This is the body of an optical encoder that bolts to the rear of a motor as one unit. Z 0 is the motor's rear face; angles run from X, with Y toward the cable side.

- Motor: bore 32.5, 4 deep; M4 threads at radius 45, 55° and each quarter turn. A coupling 12.5 across reaches Z 4.4.
- Spindle: two bearings 8 x 16 x 5, bonded under preload, between Z 5 and 15.5. Its hub starts at Z 17; a glass disc 46 across lies at Z 18.5.
- Circuit board: 68 across, underside Z 22, M2.5 screws at radius 27.5, 30°, 150° and 270°.
- LED: 4.7 body, 5.4 flange, 6 long, at radius 18.5, 210°, top at Z 17.5, legs toward the motor.
- Cover: seats at Z 7 on a 73.5 spigot; M3 screws at radius 45, 39° and each quarter turn.

A loose cable harness lies on the Y side. IP67, and it must open again for repair. 20,000 a year.

Everything the encoder measures hangs on this part, so its seats are turned. The rest is a die casting in A380: an octagon 83 across and 7 thick, which carries both screw rings.

- A central tube 24 across holds both bearings in one bore of 16.02, so they line up; the 0.02 is for the bond. The tube ends at Z 16.5, under the spindle's hub.
- Below the bearings the room is about 22 across, for the coupling.
- Three posts carry the board at Z 22. A boss beside the tube holds the LED, with a slot for its legs.
- A curved wall from 30° to 150°, at radius 24.5 at its crest, stands 1.4 outside the glass disc and keeps the harness off it. It stops 0.5 under the board.
- Both spigots have O-ring grooves. Two slots in the rim let the cover be pried off its greased ring.

The model, in FreeCAD:

```python
"""Encoder base. The motor's rear face, Z 0 in the brief, lies at Z 124 here."""

import math
import FreeCAD as App
import Part
from FreeCAD import Vector

STOCK = 0.5  # on cast faces that are machined
DRAFT = 1
CORE_DRAFT = 4
DEEP_CORE_DRAFT = 2.5
CAST_R = 1.5
LEAD = 0.5  # lead-in chamfer
PILOT_PLAY = 0.04
PITCH = {2.5: 0.45, 3: 0.5, 4: 0.7, 5: 0.8, 10: 1.25}
CLEARANCE = {2.5: 2.7, 3: 3.4, 4: 4.5, 5: 5.5}
GROOVE_W = 2
GROOVE_DEPTH = 1.15
GROOVE_LAND = 1.1
BODY_END = 124
SPIGOT_L = 4.4
SMALL_BEARING, SMALL_BEARING_Z = (8, 16, 5, 10.6), 129
BOND_GAP, PRELOAD_GAP = 0.02, 0.5  # the encoder's bearings stand apart, and are bonded under their preload
ENCODER_PILOT = 32.5
PRY_W = 9.5
PRY_H = 1.3
OCTAGON = 83
OCTAGON_CLIP = 99
BASE_T = 7
MOUNT_R = 45
MOUNT_ANGLE = 55
MOUNT_SCREW = 4
COVER_ANGLE = 39
COVER_SCREW = 3
COVER_Z = BODY_END + BASE_T
COVER_SPIGOT, BASE_PILOT_L, BASE_FLOOR, BASE_HOLLOW = 73.5, 3.9, 127.5, 33.3
COUPLING_ROOM, TUBE_D, TUBE_TOP, TUBE_LIP = 22, 24, 140.5, 14
POST_R, POST_D, POST_ANGLES, BOARD_SCREW, BOARD_THREAD = 27.5, 6.5, (30, 150, 270), 2.5, 5.5
GUARD_R, GUARD_T, GUARD_GAP, BASE_PRY_DEPTH = 24.5, 1.8, 0.5, 2
TRACK_R, TRACK_ANGLE, LED_BOSS, LED_SLOT = 18.5, 210, 9.5, 3.2
LED_L = 6
LED_FLANGE = 5.4
LED_PLAY = 0.1
BOARD_Z = 146
LED_Z = TUBE_TOP - LED_L + 1
ORIGIN, Z_AXIS = Vector(0, 0, 0), Vector(0, 0, 1)


def slope(angle):
    return math.tan(math.radians(angle))


def polar(r, angle):
    return r * math.cos(math.radians(angle)), r * math.sin(math.radians(angle))


def quarters(x, y):
    return [(x, y), (-y, x), (-x, -y), (y, -x)]


MOUNT_HOLES = quarters(*polar(MOUNT_R, MOUNT_ANGLE))
COVER_HOLES = quarters(*polar(MOUNT_R, COVER_ANGLE))
POSTS = [polar(POST_R, a) for a in POST_ANGLES]
TRACK_AT = polar(TRACK_R, TRACK_ANGLE)


def rounded_wire(corners):
    """A closed wire through corners of (point, radius); radius 0 leaves a corner sharp."""
    edges, ends = [], []
    for i, (p, radius) in enumerate(corners):
        if not radius:
            ends.append((p, None, p))
            continue
        a = (corners[i - 1][0] - p).normalize()
        b = (corners[(i + 1) % len(corners)][0] - p).normalize()
        half = a.getAngle(b) / 2
        setback = radius / math.tan(half)
        middle = p + (a + b).normalize() * (radius / math.sin(half) - radius)
        ends.append((p + a * setback, middle, p + b * setback))
    for i, (start, middle, end) in enumerate(ends):
        if middle is not None:
            edges.append(Part.Arc(start, middle, end).toShape())
        edges.append(Part.LineSegment(end, ends[(i + 1) % len(ends)][0]).toShape())
    return Part.Wire(edges)


def turned(*points, angle=360):
    """A closed outline of (radius, z), revolved about Z; a third number rounds that corner."""
    corners = [(Vector(p[0], 0, p[1]), p[2] if len(p) == 3 else 0) for p in points]
    return Part.Face(rounded_wire(corners)).revolve(ORIGIN, Z_AXIS, angle)


def ring(r0, r1, z0, z1):
    return turned((r0, z0), (r1, z0), (r1, z1), (r0, z1))


def drill_depth(d, thread):
    """Full-diameter depth of the core hole under a blind thread."""
    return thread + 2 * PITCH[d]


def tapped_hole(d, thread):
    """A tapped hole down from z = 0 that ends in the drill's point."""
    r, floor = (d - PITCH[d]) / 2, drill_depth(d, thread)
    return turned((0, 0), (d / 2, 0), (d / 2, -thread), (r, -thread), (r, -floor), (0, -floor - r / slope(59)))


def spigot(bore, root, tip):
    """A spigot's profile from its tip to its root."""
    r, way = (bore - PILOT_PLAY) / 2, math.copysign(1, root - tip)
    return [(r - LEAD, tip), (r, tip + way * LEAD), (r, root)]


def ring_groove(bore, root, tip):
    """Floor radius and both flanks of the O-ring groove in that spigot."""
    way = math.copysign(1, tip - root)
    return (bore / 2 - GROOVE_DEPTH, *sorted(root + way * z for z in (GROOVE_LAND, GROOVE_LAND + GROOVE_W)))


def octagon(z):
    """The drafted outline at height z; it has its full size at the cast front face."""
    inset = (z - BODY_END + STOCK) * slope(2 * DRAFT)
    a = OCTAGON / 2 - inset
    b = (OCTAGON_CLIP / 2 - inset) * math.sqrt(2) - a
    points = [p for pair in zip(quarters(a, b), quarters(b, a)) for p in pair]
    return rounded_wire([(Vector(x, y, z), 2 - inset) for x, y in points])


def slot(x0, x1, r, z):
    """A slot's outline along X, with its end arcs centred at x0 and x1."""
    return Part.Wire([
        Part.LineSegment(Vector(x0, -r, z), Vector(x1, -r, z)).toShape(),
        Part.Arc(Vector(x1, -r, z), Vector(x1 + r, 0, z), Vector(x1, r, z)).toShape(),
        Part.LineSegment(Vector(x1, r, z), Vector(x0, r, z)).toShape(),
        Part.Arc(Vector(x0, r, z), Vector(x0 - r, 0, z), Vector(x0, -r, z)).toShape(),
    ])


def pry_outline(z, inset):
    x, y = PRY_W / 2 - inset, BASE_PRY_DEPTH - inset
    return rounded_wire([(Vector(px, OCTAGON / 2 + py, z), 1 - inset)
                         for px, py in ((-x, -y), (x, -y), (x, y), (-x, y))])


BASE_TIP = BODY_END - BASE_PILOT_L
BASE_PILOT_PROFILE = spigot(ENCODER_PILOT, BODY_END, BASE_TIP)
BASE_GROOVE = ring_groove(ENCODER_PILOT, BODY_END + 0.3, BASE_TIP)
SMALL_SEAT_END = SMALL_BEARING_Z + 2 * SMALL_BEARING[2] + PRELOAD_GAP
SMALL_SEAT_R = (SMALL_BEARING[1] + BOND_GAP) / 2
BASE_SEAT = [(SMALL_SEAT_R + LEAD, SMALL_BEARING_Z - LEAD), (SMALL_SEAT_R, SMALL_BEARING_Z), (SMALL_SEAT_R, SMALL_SEAT_END),
             (TUBE_LIP / 2, SMALL_SEAT_END), (TUBE_LIP / 2, TUBE_TOP)]
COVER_SPIGOT_PROFILE = spigot(COVER_SPIGOT, COVER_Z, COVER_Z + SPIGOT_L)
COVER_GROOVE = ring_groove(COVER_SPIGOT, COVER_Z, COVER_Z + SPIGOT_L)

back, tip, rim = COVER_Z + STOCK, BASE_TIP - STOCK, COVER_Z + SPIGOT_L + STOCK
core = slope(DEEP_CORE_DRAFT)

base = Part.makeLoft([octagon(BODY_END), octagon(COVER_Z)], True, True)
pilot = turned((0, BASE_TIP), *BASE_PILOT_PROFILE, (0, BODY_END))

# Spigot of the cover, bearing tube, posts of the board and holder of the LED
cover_spigot = turned((0, COVER_Z + SPIGOT_L), *COVER_SPIGOT_PROFILE, (0, COVER_Z))
base = base.multiFuse([pilot, cover_spigot]).removeSplitter()
base = base.cut(turned((0, rim), (BASE_HOLLOW + 0.5, rim), (BASE_HOLLOW, BASE_FLOOR, 1), (0, BASE_FLOOR)))
tube = turned((0, BASE_FLOOR), (TUBE_D / 2 + 3.4, BASE_FLOOR), (TUBE_D / 2 + 0.4, BASE_FLOOR + 4, CAST_R),
              (TUBE_D / 2, TUBE_TOP), (0, TUBE_TOP))
foot = core * (BOARD_Z - BASE_FLOOR)
posts = [Part.makeCone(POST_D / 2 + foot, POST_D / 2, BOARD_Z + STOCK - BASE_FLOOR, Vector(x, y, BASE_FLOOR))
         for x, y in POSTS]

# A wall between the posts at 30 and 150 degrees keeps the harness off the code disc
crest = BOARD_Z - GUARD_GAP
guard = turned((GUARD_R - foot, BASE_FLOOR), (GUARD_R + GUARD_T + foot, BASE_FLOOR), (GUARD_R + GUARD_T, crest), (GUARD_R, crest),
               angle=POST_ANGLES[1] - POST_ANGLES[0])
guard.rotate(ORIGIN, Z_AXIS, POST_ANGLES[0])

holder = Part.makeLoft([
    slot(TRACK_R - LED_BOSS, TRACK_R, LED_BOSS / 2, BASE_FLOOR),
    slot(TRACK_R - LED_BOSS, TRACK_R, LED_BOSS / 2 - core * (TUBE_TOP - BASE_FLOOR), TUBE_TOP),
], True, True)
holder.rotate(ORIGIN, Z_AXIS, TRACK_ANGLE)
base = base.multiFuse([tube, *posts, guard, holder]).removeSplitter()

slot_r, slot_floor = (LED_SLOT + 0.8) / 2, BASE_FLOOR + 1.5
led_slot = Part.makeLoft([
    slot(TRACK_R - 0.5, TRACK_R + LED_BOSS - 0.5, slot_r - slope(2) * (TUBE_TOP - slot_floor), slot_floor),
    slot(TRACK_R - 0.5, TRACK_R + LED_BOSS - 0.5, slot_r, TUBE_TOP),
], True, True)
led_slot.rotate(ORIGIN, Z_AXIS, TRACK_ANGLE)
base = base.cut(led_slot)

# Slots at both ends of Y for prying the cover off its greased O-ring
pry_depth = PRY_H + STOCK
pry = Part.makeLoft([pry_outline(back - pry_depth, pry_depth * slope(CORE_DRAFT)), pry_outline(back, 0)], True, True)
base = base.cut(pry).cut(pry.rotated(ORIGIN, Z_AXIS, 180))

# Room of the coupling and seat of the bearings
base = base.cut(turned((0, tip), (COUPLING_ROOM / 2 + 0.5, tip), (COUPLING_ROOM / 2 - 0.4, SMALL_BEARING_Z - LEAD, 0.6),
                       *BASE_SEAT, (0, TUBE_TOP)))

# O-ring grooves
base = base.cut(ring(BASE_GROOVE[0], ENCODER_PILOT / 2, *BASE_GROOVE[1:]))
base = base.cut(ring(COVER_GROOVE[0], COVER_SPIGOT / 2, *COVER_GROOVE[1:]))

# Posts faced to the height of the board
base = base.cut(Part.makeBox(OCTAGON, OCTAGON, 5, Vector(-OCTAGON / 2, -OCTAGON / 2, BOARD_Z)))

for places, d in ((MOUNT_HOLES, CLEARANCE[MOUNT_SCREW]), (COVER_HOLES, COVER_SCREW)):
    for x, y in places:
        base = base.cut(Part.makeCylinder(d / 2, BASE_T, Vector(x, y, BODY_END)))
board_hole = tapped_hole(BOARD_SCREW, BOARD_THREAD)
for x, y in POSTS:
    base = base.cut(board_hole.translated(Vector(x, y, BOARD_Z)))
base = base.cut(Part.makeCylinder((LED_FLANGE + LED_PLAY) / 2, LED_L, Vector(*TRACK_AT, LED_Z)))

result = base.removeSplitter()
Part.show(result)
```
